This is the outlet end of a nitrogen mass flow controller. It feeds gas from the meter block up to a valve on top, then takes the valve's outflow to the line. Sizes are in mm from the joint face on the gas axis: y along the flow, z up, panel at z -12.7.

- Meter block: face 38.1×25.4, bore 10, opened to 12.7 for the last 0.3; M3 threads at x ±15.8, z ±8; 2.5 dowels at x ±15.8. Nickel ring 11×15, pinched to 0.64, with a 19.8 keeper.
- Valve: centred at y 16.1, z 12.7. Gas enters between nickel rings 2.5×6.5 and 16×20 and returns through the inner one. M4 screws on a 22.4 square; dowels 25.2 apart in y.
- Line: male 1/4 face seal, 9/16-18, bead at y 54.8.
- Panel: M4 screws at x 9, y 27.3 or 35.
- Hood: M3 screw on top, y 36.3.

It sees 34.5 bar or vacuum. Helium leak limit: 1 × 10⁻⁹ mbar·l/s. Make 3,000 yearly.

The block is milled from 316L bar, because a casting can be porous and leak helium. The line fitting is part of it, which saves a joint.

Straight drillings make the whole gas path. A 4.6 hole runs 12 in from the joint face, and a 3 hole meets it from the top at y 10.5, between the two valve rings. A 2.5 hole on the valve's centre drops into the 4.6 outlet bore. About 2 of steel remains between the inlet drilling's tip and that centre hole.

The main part is 32.2 long. Behind it the block narrows to 25.4, so the four joint screws pass beside the boss. Their 5.5 heads clear it by 0.35.

The joint recess is 0.64 deep inside a 13.3 circle and 0.94 outside it. That edge pinches the ring, while the keeper lies free. On top, two grooves 0.3 deep give the valve's rings their lower edges. Dowels press into 2.48 holes on top and slide into 2.53 holes at the joint.

The model, in CadQuery:

```python
"""Valve block."""

from math import radians, tan
import cadquery as cq

WIDTH = 38.1
HEIGHT = 25.4
LENGTH = 76.2
AXIS, OVER_BEADS = HEIGHT / 2, 124
METER = 44  # length of the meter block
VALVE_L = LENGTH - METER
FOOT_X, FOOT_Y, FOOT_PITCH, FOOT_DEPTH = 9, 10, 69, 6  # off centre, so that the foot hole in the meter block misses the inlet flange's screws
PITCH = {2: 0.4, 3: 0.5, 4: 0.7}
TAP_DEPTH = 5
M3_CLEAR = 3.4
CHAMFER = 0.3
FITTING = 15.7
THREAD_D = 14.29
RELIEF = 2.5
NOSE_D, NOSE, BORE = 12.2, 4.8, 4.6
BEAD_D, BEAD_H, BEAD_W = 7.85, 0.4, 1.4
FLANGE_T = 9.5
BOSS = OVER_BEADS - 2 * FITTING - FLANGE_T - LENGTH
TIE_X = 31.6
TIE_Z = 16
INLET_Y, OUTLET_Y = -FLANGE_T - FITTING, LENGTH + BOSS + FITTING
PANEL_Y = (INLET_Y + OUTLET_Y + FOOT_PITCH) / 2  # a third foot hole takes the outlet screw of a centred panel
DOWEL_PILOT = 2.35
TIGHT, FREE = (2.48, 3.5), (2.53, 3)  # reamed holes (diameter, depth)
PLATE_DOWEL_PITCH = 25.2
BLOCK_RING, PORT_RING, SLEEVE_RING, KEEPER = (11, 15), (2.5, 6.5), (16, 20), (17.4, 19.8)
SEAL_GAP = 0.64
SEAL_PLAY = 0.3
GROOVE_W = 1
GROOVE_H = 0.3
LAND = 0.3
MOAT = SEAL_GAP + GROOVE_H  # keepers are as thick as their rings and lie in a moat
VALVE_Y, PORT_R, PORT_D = METER + VALVE_L / 2, 5.6, 3
PLATE_PITCH = 22.4
PLATE_DEPTH = 8
REAR_SCREW = 4.1  # the hood's screw, on the outlet boss


def spin(*profile):
    """Revolves (radius, z) points about z."""
    return cq.Workplane("XZ").polyline(profile).close().revolve(360, (0, 0, 0), (0, 1, 0))


def drilled(d, depth):
    """A blind hole down from z = 0, with the drill's point."""
    return spin((0, 0), (0, -depth - d / 2 * tan(radians(20))), (d / 2, -depth), (d / 2, 0))


def pocket(d, depth):
    return cq.Workplane("XY").circle(d / 2).extrude(-depth)


def tapped(d, depth):
    return drilled(d - PITCH[d], depth + 3 * PITCH[d]).union(pocket(d, depth))


def reamed(d, depth):
    return drilled(DOWEL_PILOT, depth + 0.5).union(pocket(d, depth))


def groove_d(seal, side):
    """The groove in a recess (side 1) lies outside the land, the one in the flat face opposite (side -1) inside it."""
    return sum(seal) / 2 + side * (GROOVE_W + LAND)


def groove(seal):
    d = groove_d(seal, -1)
    return cq.Workplane("XY").circle((d + GROOVE_W) / 2).circle((d - GROOVE_W) / 2).extrude(-GROOVE_H)


def block_recess():
    edge, wall = (groove_d(BLOCK_RING, 1) - GROOVE_W) / 2, (KEEPER[1] + SEAL_PLAY) / 2
    return spin((0, 0), (0, -SEAL_GAP), (edge, -SEAL_GAP), (edge, -MOAT), (wall, -MOAT), (wall, 0))


def grid(dx, dy, x=0, y=0):
    """The corners of a rectangle about (x, y); two points if one side is 0."""
    return list(dict.fromkeys((x + i * dx / 2, y + j * dy / 2) for i, j in ((-1, -1), (1, -1), (1, 1), (-1, 1))))


def sink(body, feature, face, places=((0, 0),)):
    """Cuts a feature into a face of the body."""
    tools = cq.Workplane(face).pushPoints(places).eachpoint(lambda loc: feature.val().moved(loc), True)
    return body.cut(tools)


INLET_FACE = cq.Plane((0, 0, 0), (1, 0, 0), (0, -1, 0))
TOP_FACE = cq.Plane((0, 0, AXIS), (1, 0, 0), (0, 0, 1))
UNDERSIDE = cq.Plane((0, 0, -AXIS), (-1, 0, 0), (0, 0, -1))
OUTLET_FACE = cq.Plane((0, VALVE_L + BOSS, 0), (1, 0, 0), (0, 1, 0))


def fitting():
    """The outlet fitting, along y from the end of the boss."""
    face, nose, thread = FITTING - BEAD_H, NOSE_D / 2, THREAD_D / 2
    wall = [((BEAD_D - BEAD_W) / 2, face), (BORE / 2, face), (BORE / 2, 0), (nose, 0), (nose, RELIEF),
            (thread, RELIEF), (thread, FITTING - NOSE - thread + nose), (nose, FITTING - NOSE),
            (nose, face - CHAMFER), (nose - CHAMFER, face), ((BEAD_D + BEAD_W) / 2, face)]
    return (
        cq.Workplane("XY", origin=(0, VALVE_L + BOSS, 0))
        .polyline(wall)
        .threePointArc((BEAD_D / 2, FITTING), wall[0])
        .close()
        .revolve(360, (0, 0, 0), (0, 1, 0))
    )


REAR_FEET = [(-FOOT_X, y - METER) for y in (PANEL_Y, FOOT_Y + FOOT_PITCH)]
BLOCK_DOWELS = grid(TIE_X, 0)

y = VALVE_Y - METER
body = (
    cq.Workplane("XY")
    .box(WIDTH, VALVE_L, HEIGHT, centered=(True, False, True))
    .union(cq.Workplane("XY").box(HEIGHT, VALVE_L + BOSS, HEIGHT, centered=(True, False, True)))
    .union(fitting())
)
body = sink(body, drilled(M3_CLEAR, VALVE_L), INLET_FACE, grid(TIE_X, TIE_Z))
body = sink(body, block_recess(), INLET_FACE)
body = sink(body, reamed(*FREE), INLET_FACE, BLOCK_DOWELS)
body = sink(body, reamed(*TIGHT), TOP_FACE, grid(0, PLATE_DOWEL_PITCH, 0, y))
body = sink(body, drilled(BORE, y - PORT_R + PORT_D / 2), INLET_FACE)  # in, and up beside the jet
body = sink(body, drilled(PORT_D, AXIS), TOP_FACE, [(0, y - PORT_R)])
body = sink(body, drilled(PORT_RING[0], AXIS), TOP_FACE, [(0, y)])  # down from the jet, and out
body = sink(body, drilled(BORE, VALVE_L + BOSS - y), OUTLET_FACE)
for seal in (PORT_RING, SLEEVE_RING):
    body = sink(body, groove(seal), TOP_FACE, [(0, y)])
body = sink(body, tapped(4, PLATE_DEPTH), TOP_FACE, grid(PLATE_PITCH, PLATE_PITCH, 0, y))
body = sink(body, tapped(3, TAP_DEPTH), TOP_FACE, [(0, VALVE_L + REAR_SCREW)])
body = sink(body, tapped(4, FOOT_DEPTH), UNDERSIDE, REAR_FEET)

result = body
```
